- Front of a robot's tilting camera carrier; it fills the head's slot and holds optics and boards.
- Datum: centre of the tilt axis; x to the robot's left, y up, z forward, mm.
- Head: inside radius 43, slot 27.4 wide. To keep it covered, the face must span 46° below to 80° above.
- Window 9.4 × 1 at (0, 0); lens tip z 39.6; foam ring 11.8 across.
- Sensor dome 8.8, flange 10.6, at (0, 14.3). Lamp covers 5.6, flanges 6.8, at (±10, 14.3).
- Microphone (−11.3, 5.7); light pipe 2.8 at (11.3, 5.7).
- Lamp board z 33: holes (±11.5, −3.5), (±6.4, 8.7). Camera board z 19: holes (±15, −12), (±15, 23).
- Rear cup closes on a plane 17.5 ahead, leaning 17°; screws (±10, −21.5), (±14.5, 30).
- microSD from above: x −1.4, z 19.8, latched end y 34.4. Reset: x 8.8, z 20. Soft flap over both.
- Finger: 30 N. Yearly: 50,000.

A ball of radius 42 turns under the head with a 1 mm gap at every tilt. Cut on the cup's slanted plane it spans 48° below to 82° above, so the slot stays covered. It is 42 wide at the back and about 41 in front, and overlaps the slot's throat by at least 6.7 each side.

It is an ABS moulding with a 2 mm front wall, black so that the openings don't stand out. Every board and the cup screw to cored bosses behind the wall, and no screw shows.

The window drops in from outside onto a ledge 0.7 thick. A 30 N finger shears it over π × 9.6 × 0.7 = 21 mm², or 1.4 MPa. Dome, lamp covers and light pipe go in from behind against shoulders, so they can't be pulled out.

On top, a shallow recess takes the flap. Below it a sloped dish ends level with the latched card, so a fingertip can press it. One side core forms this whole bay.

CAD program (CadQuery, mm):

```python
"""Camera face."""

from math import cos, radians, sin, sqrt, tan
import cadquery as cq

WALL = 2  # outer shells
THIN = 1.6  # inner pieces
RIB = 1.2
PIN_DRAFT = 0.6  # degrees, bosses, ribs and cored holes
SEAM = 0.15  # between neighbouring shells
PILOT_D, PILOT_DEPTH = 1.6, 5.4
BOSS_D = 4.4
PEG_PLAY = 0.2
HEAD_R = 45
FACE_R = 42
CARRIER_X = 21
SPLIT_ANGLE, SPLIT_OFFSET = 17, 17.5  # the plane between face and cup
CUP_SCREWS = [(s * x, y) for x, y in ((10, -21.5), (14.5, 30)) for s in (-1, 1)]
EYE_Y = 14.3
LENS_HOLE_D = 9.6
WINDOW_Z = 40.5
LEDGE_BORE = 7.6
FOCUS_ROOM = 0.9  # between the window and the lens
SEAL_D = 11.8
SEAL_SEAT_Z = 39.8
DOME_D = 8.8
DOME_MOUTH_D = 10.4
DOME_FLANGE_D = 10.6
DOME_SEAT_Z = 34.4
LAMPS, LAMP_D, LAMP_MOUTH_D, LAMP_Z = [(-10, EYE_Y), (10, EYE_Y)], 5.6, 7.4, 36.3
LAMP_FLANGE_D = 6.8
LAMP_SEAT_Z = 35.3
MIC_AT, STATUS_AT = (-11.3, 5.7), (11.3, 5.7)
PINHOLE_D, PIPE_D, PIPE_TIP_Z = 1.4, 2.8, 39.6
PORT_PAD_D = 5.6
PORT_PAD_Z = 36.8
FLAP_W = 22
FLAP_FROM = 13.5
FLAP_TO = 26.2
FLAP_CORNER = 2.5
FLAP_SINK = 1
CARD_AT, CARD_SLOT = (-1.4, 19.8), (11.6, 1.6)  # passes a microSD card, 11 x 1
CARD_Y, CARD_WALL = 34.4, 0.9  # the latched card ends flush with the floor of a dish for the fingertip
DISH_W, DISH_FROM, DISH_CORNER, DISH_SLOPE = 12.4, 15.6, 3, 10
FLAP_PEGS, FLAP_PEG_D, FLAP_PEG_SQUEEZE = [(-9.2, 23.4), (9.2, 15.5)], 2.1, 0.3  # they hold the flap shut
RESET_AT, RESET_D = (8.8, 20), 1.4  # a pin presses the button through it
TETHER_AT = (8.5, 23.4)
TETHER_STEM = (2.4, 1.6)
TETHER_PAD_Y = 30
TETHER_HEAD_W = 4.2
LAMP_BOARD_Z = 33
LAMP_BOARD_SCREWS = [(s * x, y) for x, y in ((11.5, -3.5), (6.4, 8.7)) for s in (-1, 1)]  # the upper pair bears a finger on the dome
CAMERA_BOARD_Z = 19
CAMERA_BOARD_SCREWS = [(x, y) for x in (-15, 15) for y in (-12, 23)]
LENS_NOSE_L = 1.2
LENS_Z = WINDOW_Z - FOCUS_ROOM - LENS_NOSE_L
FAR = 200
SPLIT = cq.Plane(
    origin=(0, SPLIT_OFFSET * sin(radians(SPLIT_ANGLE)), SPLIT_OFFSET * cos(radians(SPLIT_ANGLE))),
    xDir=(1, 0, 0),
    normal=(0, sin(radians(SPLIT_ANGLE)), cos(radians(SPLIT_ANGLE))),
)


def lean(height, angle):
    return abs(height) * tan(radians(angle))


def post(d, start, end, draft=PIN_DRAFT):
    """A boss or core pin along z: d across at start, and wider by its draft toward end."""
    return cq.Workplane(obj=cq.Solid.makeCone(d / 2, d / 2 + lean(end - start, draft), end - start, cq.Vector(0, 0, start)))


def fin(x, y, start, end, draft=PIN_DRAFT):
    """A rib or block along z, x by y at start, and thinner by its draft toward end."""
    plane = cq.Plane(origin=(sum(x) / 2, sum(y) / 2, start), xDir=(1, 0, 0), normal=(0, 0, end - start))
    return cq.Workplane(plane).rect(x[1] - x[0], y[1] - y[0]).extrude(abs(end - start), taper=draft)


def pilot(mouth, end):
    """A screw's pilot: as deep as the screw needs, or on to end, where that cores the boss out."""
    depth = max(end - mouth, PILOT_DEPTH)
    return post(PILOT_D + lean(PILOT_DEPTH, PIN_DRAFT), mouth, mouth + depth, -PIN_DRAFT)


def face_ball(radius):
    return cq.Workplane(cq.Plane(origin=(0, 0, 0), xDir=(0, 0, -1), normal=(1, 0, 0))).sphere(radius)


def ahead_of_split():
    return cq.Workplane(SPLIT).rect(2 * FAR, 2 * FAR).extrude(FAR)


def split_z(y):
    return (SPLIT_OFFSET - y * sin(radians(SPLIT_ANGLE))) / cos(radians(SPLIT_ANGLE))


def cup_seat_z(y):
    """Where a boss of the face bears on the cup."""
    return split_z(y) + 1


def face_body(inset=0):
    half = CARRIER_X - inset * THIN / WALL
    return (
        face_ball(FACE_R - inset)
        .intersect(fin((-half, half), (-HEAD_R, HEAD_R), split_z(FACE_R), HEAD_R, 1))
        .intersect(ahead_of_split())
    )


def from_above(outline, radius):
    """The prism over an outline in x and z, from the ball of that radius outward."""
    return outline.extrude(-(HEAD_R + 5)).cut(face_ball(radius))


def flap_outline(gap=0):
    return (
        cq.Workplane("XZ", origin=(0, 0, (FLAP_FROM + FLAP_TO) / 2))
        .sketch()
        .rect(FLAP_W + 2 * gap, FLAP_TO - FLAP_FROM + 2 * gap)
        .vertices()
        .fillet(FLAP_CORNER + gap)
        .finalize()
    )


def dish_outline(gap=0):
    return (
        cq.Sketch()
        .rect(DISH_W + 2 * gap, FLAP_TO - FLAP_CORNER - DISH_FROM + 2 * gap)
        .vertices("<Y")
        .fillet(DISH_CORNER + gap)
    )


def card_bay():
    """The flap's recess, with the dish and slot for the card, the reset hole, and the holes for the flap's pegs and tether."""
    holes = (
        cq.Workplane("XZ")
        .pushPoints([RESET_AT])
        .circle(RESET_D / 2)
        .pushPoints(FLAP_PEGS)
        .circle((FLAP_PEG_D - FLAP_PEG_SQUEEZE) / 2)
    )
    depth = FACE_R - CARD_Y
    dish = (
        cq.Workplane("XZ", origin=(CARD_AT[0], FACE_R, (DISH_FROM + FLAP_TO - FLAP_CORNER) / 2))
        .placeSketch(dish_outline(lean(depth, DISH_SLOPE)), dish_outline().moved(cq.Location(cq.Vector(0, 0, depth))))
        .loft()
    )
    bay = (
        from_above(flap_outline(2 * SEAM), FACE_R - FLAP_SINK)
        .union(from_above(holes, FACE_R - WALL))
        .union(dish)
    )
    for (x, z), size, y in (
        (CARD_AT, CARD_SLOT, CARD_Y - CARD_WALL),
        (TETHER_AT, [side + PEG_PLAY for side in TETHER_STEM], TETHER_PAD_Y),
    ):
        bay = bay.union(cq.Workplane("XZ", origin=(x, y - SEAM, z)).rect(*size).extrude(-(FACE_R - y)))
    return bay


def bay_backing():
    """Inside the face: the wall of the dish, and the flat pad that the tether's head bears on."""
    (x, _), (tether_x, tether_z) = CARD_AT, TETHER_AT
    dish, pad = DISH_W / 2 + THIN, TETHER_HEAD_W / 2 + 0.5
    return fin((x - dish, x + dish), (CARD_Y - CARD_WALL - 0.1, HEAD_R), FLAP_TO, DISH_FROM - THIN).union(
        fin((tether_x - pad, tether_x + pad), (TETHER_PAD_Y - 0.1, HEAD_R), FLAP_TO + 1, tether_z - TETHER_STEM[1] / 2 - RIB)
    )


def stepped_hole(*steps):
    """A round hole from (diameter, z) steps, front to back."""
    points = [(0, steps[0][1]), *[(d / 2, z) for d, z in steps], (0, steps[-1][1])]
    return cq.Workplane("XZ").polyline(points).close().revolve(360, (0, 0, 0), (0, 1, 0))


def make_camera_face():
    tube_end = LAMP_BOARD_Z + 0.4
    inside = bay_backing()
    for places, d, end in (
        ([(0, EYE_Y)], DOME_FLANGE_D + 2.4, tube_end),
        (LAMPS, LAMP_FLANGE_D + 2.4, tube_end),
        ([MIC_AT, STATUS_AT], PORT_PAD_D, PORT_PAD_Z),
        (LAMP_BOARD_SCREWS, BOSS_D, LAMP_BOARD_Z),
        (CAMERA_BOARD_SCREWS, BOSS_D, CAMERA_BOARD_Z),
    ):
        for x, y in places:
            inside = inside.union(post(d, end, FACE_R).translate((x, y, 0)))
    for x, y in CUP_SCREWS:
        inside = inside.union(post(BOSS_D, cup_seat_z(y), FACE_R).translate((x, y, 0)))
    inside = inside.intersect(face_ball(FACE_R - WALL / 2))

    face = face_body().cut(face_body(WALL)).union(inside).cut(card_bay())
    lens_hole = stepped_hole(
        (LENS_HOLE_D + 0.1, FACE_R), (LENS_HOLE_D, WINDOW_Z), (LEDGE_BORE, WINDOW_Z),
        (LEDGE_BORE, SEAL_SEAT_Z), (SEAL_D + 0.4, SEAL_SEAT_Z), (SEAL_D + 0.5, LENS_Z),
    )
    dome_hole = stepped_hole(
        (DOME_MOUTH_D + 0.3, FACE_R), (DOME_D + 0.2, DOME_SEAT_Z + 1), (DOME_D + 0.2, DOME_SEAT_Z),
        (DOME_FLANGE_D + 0.2, DOME_SEAT_Z), (DOME_FLANGE_D + 0.3, LAMP_BOARD_Z),
    )
    lamp_hole = stepped_hole(
        (LAMP_MOUTH_D + 0.4, FACE_R), (LAMP_MOUTH_D - 0.4, LAMP_Z + 0.7), (LAMP_D + 0.2, LAMP_Z),
        (LAMP_D + 0.2, LAMP_SEAT_Z), (LAMP_FLANGE_D + 0.2, LAMP_SEAT_Z), (LAMP_FLANGE_D + 0.4, LAMP_BOARD_Z),
    )
    status_hole = stepped_hole((PIPE_D + 0.2, FACE_R), (PIPE_D + 0.2, PORT_PAD_Z + 0.3), (PIPE_D + 0.6, PORT_PAD_Z))
    mic_hole = stepped_hole((2.6 * PINHOLE_D, FACE_R - 1), (PINHOLE_D, PIPE_TIP_Z - 0.6), (PINHOLE_D, PORT_PAD_Z))
    for hole, places in (
        (lens_hole, [(0, 0)]),
        (dome_hole, [(0, EYE_Y)]),
        (lamp_hole, LAMPS),
        (status_hole, [STATUS_AT]),
        (mic_hole, [MIC_AT]),
    ):
        for x, y in places:
            face = face.cut(hole.translate((x, y, 0)))
    for (x, y), z in [
        *[(p, LAMP_BOARD_Z) for p in LAMP_BOARD_SCREWS],
        *[(p, CAMERA_BOARD_Z) for p in CAMERA_BOARD_SCREWS],
        *[(p, cup_seat_z(p[1])) for p in CUP_SCREWS],
    ]:
        # cored down to the wall
        face = face.cut(pilot(z, sqrt((FACE_R - WALL) ** 2 - x * x - y * y) - 1).translate((x, y, 0)))
    return face


result = make_camera_face()
```
